The robot's path is only as good as the torch's seat. Design the lower half of the torch holder, so that a new torch lands exactly where the old one was. 100 a year.

Datum: the torch's axis, at the end face of the arm that carries the holder.
- Arm: end 24 wide, from 31 to 63 below the axis, with M6 threads 39 and 55 below it.
- Torch: a 30 mm cylinder running 40 forward from that face. Behind it a 36 mm shoulder. Underneath, a keyway 5 wide, 7 long and 9 deep, its middle 15 ahead of the face.
- Upper half: 56 wide and 30 long, with screws M5 21.5 either side of the axis. It stops 0.5 above the axis.

The bent torch's tip hangs 112 off the axis. Allow for a 50 N knock there. Keep it light; spatter reaches it.

Three things fix the torch: a half-round seat for its line, the rear face for its shoulder, and a key for its angle. The key matters most, as a 50 N knock at 112 mm twists with 5.6 N·m. A 5 mm dowel in the bottom of the seat, 15 mm from the axis, takes 370 N, or 19 MPa in shear, without help from friction.

I mill it from 30 mm 6061-T6 plate. The outline is cut in one go, and anodising gives it a hard skin. The foot is 24 mm wide, like the arm, and flares to 56 mm at the top for the cap's screws. Their M5 threads are 12 mm deep.

Two M6 screws run through to the arm, their heads sunk 7 mm so that nothing stands out toward the weld. The top stops 0.5 mm below the axis, so the halves grip the torch before they meet.

The model, in CadQuery:

```python
"""Torch clamp. The torch's shoulder lies against it, and a dowel in its seat keys the torch.

x points forward and z up. The torch's axis lies at y = 0, z = 115, and the arm's end face at x = 280.
"""

import math
import cadquery as cq

PITCH = {3: 0.5, 4: 0.7, 5: 0.8, 6: 1, 8: 1.25, 10: 1.5, 12: 1.75, 16: 2, 20: 2.5}
TAP_DRILL = {3: 2.5, 4: 3.3, 5: 4.2, 6: 5, 8: 6.8, 10: 8.5, 12: 10.2, 16: 14, 20: 17.5}
CLEARANCE = {3: 3.4, 4: 4.5, 5: 5.5, 6: 6.6, 8: 9, 10: 11, 12: 13.5, 16: 17.5}
COUNTERBORE = {3: 6.5, 4: 8, 5: 10, 6: 11, 8: 15, 10: 18, 16: 26}
TORCH_DOWEL = (5, 16)
TORCH_Z = 115
TORCH_D = 30
TORCH_ARM_W = 24
CLAMP_X = 280
CLAMP_T = 30
CLAMP_W = 56
CLAMP_FOOT = 48
CLAMP_SCREW_Z = (60, 76)
CLAMP_GAP = 1


def tan(degrees):
    return math.tan(math.radians(degrees))


def drilled(point, d, depth, lead=0):
    """A hole down from a point that ends in the point of a 118 degree drill; it begins a lead above the point."""
    return (
        cq.Workplane("XZ", origin=point)
        .polyline([(0, lead), (d / 2, lead), (d / 2, -depth), (0, -depth - d / 2 / tan(59))])
        .close()
        .revolve(360, (0, 0), (0, 1))
    )


CLAMP_SCREW_Y = (TORCH_D + CLAMP_W) / 4
TORCH_KEY = (CLAMP_X + CLAMP_T / 2, 0, TORCH_Z - TORCH_D / 2)

top, waist, half = TORCH_Z - CLAMP_GAP / 2, TORCH_ARM_W / 2, CLAMP_W / 2
side = [(waist, CLAMP_FOOT), (waist, top - 30), (half, top - 20), (half, top)]

part = (
    cq.Workplane("YZ", origin=(CLAMP_X, 0, 0))
    .polyline(side + [(-y, z) for y, z in reversed(side)])
    .close()
    .extrude(CLAMP_T)
)
for height, radius in [(CLAMP_FOOT, 4), (top - 30, 8), (top - 20, 4)]:
    part = part.edges("|X").filter(lambda e: abs(e.Center().z - height) < 0.01).fillet(radius)

part = part.cut(cq.Workplane("YZ", origin=(CLAMP_X, 0, TORCH_Z)).circle(TORCH_D / 2).extrude(CLAMP_T))

# Holes for socket screws whose heads bear a grip of 23 above the far face
part = (
    part.copyWorkplane(cq.Workplane("YZ", origin=(CLAMP_X + CLAMP_T, 0, 0)))
    .pushPoints([(0, z) for z in CLAMP_SCREW_Z])
    .cboreHole(CLEARANCE[6], COUNTERBORE[6], CLAMP_T - 23)
)

# Blind threads, drilled three pitches deeper
part = (
    part.copyWorkplane(cq.Workplane("XY", origin=(CLAMP_X + CLAMP_T / 2, 0, top)))
    .pushPoints([(0, -CLAMP_SCREW_Y), (0, CLAMP_SCREW_Y)])
    .cboreHole(TAP_DRILL[5], 5, 12, 12 + 3 * PITCH[5])
)

# The dowel's hole begins a little outside, as it lies on a round face
part = part.cut(drilled(TORCH_KEY, TORCH_DOWEL[0], TORCH_DOWEL[1] / 2, lead=2))

result = part
```
